Behind a press's lower tool runs a marker on a rodless cylinder, with a tray for its energy chain. Three like parts carry them out past the tool plate's rear edge.

Distances are behind that edge, heights above the plate:

- Plate: aluminium, 25 mm thick. A strip 80 mm deep along the edge is free for the part.
- A fixture slides over this strip, its underside 16 mm up. Nothing may touch it.
- Cylinder foot: 140 mm behind the edge, with two M6 threads 20 mm apart across the part, open below.
- Tray post: 25 mm square, 196.5 mm behind the edge, with an M8 thread in its lower end.
- Load: 10 kg of equipment and a hand leaning with 300 N, all on one part at the tray post.
- Six a year.

The sliding fixture decides the height. A 15 mm flat bar passes under it with 1 mm to spare, so no screw head may stand up. The two M8 screws into the plate therefore sit in counterbores 9 mm deep.

The bar is 50 mm wide and 274 mm long: 65 mm on the plate and 209 mm beyond it. The worst load, 400 N at 196.5 mm, gives 79 Nm at the plate's edge. On 1,875 mm³ that is 42 MPa, well within 6061-T6.

The screws sit 25 and 50 mm in from the edge; the farther one sees about 1.3 kN. Two 6.6 mm holes for the cylinder's foot and a 9 mm hole for the post take screws from below. All three arms have every hole, so they interchange. They are sawn, drilled and tumbled.

The part in build123d (millimetres):

```python
"""Rear arm.

The origin is the middle of the bar's underside, 72 mm behind the plate's edge; y runs to the rear and z up.
REAR_ARM_Y, TRAY_YS and the chain's place count from the press's middle, 425 mm in front of that edge.
"""

import itertools
from math import cos, radians, sin
from typing import NamedTuple
from build123d import *

BACK = (0, 1, 0)
UP = (0, 0, 1)
DOWN = (0, 0, -1)
CLEAR = {3: 3.4, 4: 4.5, 5: 5.5, 6: 6.6, 8: 9, 10: 11, 12: 13.5, 16: 17.5}
COARSE = {3: 0.5, 4: 0.7, 5: 0.8, 6: 1, 8: 1.25, 10: 1.5, 12: 1.75, 16: 2, 24: 3}
COUNTERBORE = {3: (6.5, 6.5), 6: (11, 7), 8: (15, 9), 10: (18, 11), 12: (20, 13)}
PLATE = 10
SHELF_Z = 770
TOOL_T = 25
LOWER_Z = SHELF_Z + TOOL_T
HANGER_SCREW = 10
UPRIGHT_T = 15


class Chain(NamedTuple):
    """An energy chain: its links' sizes, its end links' screws, and how far one link turns on the next."""

    pitch: float
    width: float
    height: float
    cheek: float
    pin: float
    bar: tuple
    screw: float
    bend: tuple


REAR_CHAIN, REAR_CHAIN_AT, REAR_CHAIN_RUN = Chain(56, 75, 30, 3, 8, (18, 3), 18, (-2, 50)), (-33, 485), (36, 7, 4)
MARKER_SLIDE = (110, 45, 24)
REAR_ARM = (50, 274, 15)
REAR_ARM_Y = 497
REAR_ARM_SCREW_YS = (-122, -97)
TRAY_YS = (468, 605, 638)
CHAIN_POST = (25, 25, 90)


class Holes(NamedTuple):
    """Like holes: diameter, the way they run in, their mouths and their depth."""

    d: float
    along: tuple
    at: list
    depth: float
    pitch: float = 0
    blind: bool = False
    ream: bool = False
    sink: float = 0
    bore: tuple = ()


def tapped(size, along, at, depth, pitch=0, blind=False):
    return Holes(size, along, at, depth, pitch or COARSE[size], blind)


def clear(size, along, at, depth):
    return Holes(CLEAR[size], along, at, depth)


def counterbored(size, along, at, depth):
    return Holes(CLEAR[size], along, at, depth, bore=COUNTERBORE[size])


def both(*sizes):
    """Each size to either side of the middle."""
    return sorted({side * size for size in sizes for side in (-1, 1)})


def grid(*axes):
    return list(itertools.product(*(a if hasattr(a, "__iter__") else [a] for a in axes)))


def facing(point, way):
    return Plane(point, z_dir=way).location


def mouths(holes):
    return [facing(point, -Vector(holes.along)) for point in holes.at]


def point(place, *xyz):
    return tuple(round(v, 3) for v in (place * Pos(*xyz)).position)


def match(spots, holes, z):
    """Where the holes of pieces that stand at these spots meet a plate's face at z."""
    return [(*point(spot, *mouth)[:2], z) for spot in spots for mouth in holes.at]


def drill(*tables):
    for holes in tables:
        with Locations(*mouths(holes)):
            if holes.bore:
                CounterBoreHole(holes.d / 2, holes.bore[0] / 2, holes.bore[1], holes.depth)
            elif holes.sink:
                CounterSinkHole(holes.d / 2, holes.sink / 2, holes.depth, 90)
            else:
                Hole(holes.d / 2, holes.depth)


def flat_bar(size, *holes):
    with BuildPart() as bar:
        with BuildSketch():
            Rectangle(*size[:2])
        extrude(amount=size[2])
        drill(*holes)
    return bar.part


def end_holes(z, along):
    """Two M6 in the end of a bar."""
    return tapped(6, along, grid(both(HANGER_SCREW), 0, z), 16, blind=True)


def end_seat(chain, link):
    """The middle of the face that an end link is screwed to."""
    return point(link, 0, chain.pitch / 2, chain.height / 2 + chain.bar[1])


def chain_links(chain, start, headings):
    """Each link's place, pin to pin from the start."""
    pins = itertools.accumulate(headings, lambda pin, a: pin + Vector(0, cos(radians(a)), sin(radians(a))) * chain.pitch, initial=Vector())
    return [start * Pos(pin) * Rot(a, 0, 0) for pin, a in zip(pins, headings)]


def rolled(count, before, round_bend, by=0):
    """Headings of a chain that is folded back on itself, with its bend rolled by so many links toward the fixed end."""
    return [180 * min(max((k + 1 + by - before) / round_bend, 0), 1) for k in range(count)]


FOOT_THREADS = end_holes(0, UP)
ARM_Z = LOWER_Z + REAR_ARM[2]
TRAY_Z = ARM_Z + CHAIN_POST[2]
REAR_LINKS = chain_links(REAR_CHAIN, Plane((*REAR_CHAIN_AT, TRAY_Z + PLATE + REAR_CHAIN.width / 2 + 0.2), DOWN, BACK).location, rolled(*REAR_CHAIN_RUN))
ANCHOR_SEAT, MARKER_SEAT = (end_seat(REAR_CHAIN, REAR_LINKS[k]) for k in (0, -1))
MARKER_Y = MARKER_SEAT[1] - UPRIGHT_T - MARKER_SLIDE[1] / 2
TRAY_POST_Y = sum(TRAY_YS[1:]) / 2
REAR_ARM_SCREWS = counterbored(8, DOWN, grid(0, REAR_ARM_SCREW_YS, REAR_ARM[2]), REAR_ARM[2])
ARM_FOOT_SCREWS = clear(6, UP, match([Pos(0, MARKER_Y - REAR_ARM_Y)], FOOT_THREADS, 0), REAR_ARM[2])
ARM_POST_SCREW = clear(8, UP, [(0, TRAY_POST_Y - REAR_ARM_Y, 0)], REAR_ARM[2])

result = flat_bar(REAR_ARM, REAR_ARM_SCREWS, ARM_FOOT_SCREWS, ARM_POST_SCREW)
```
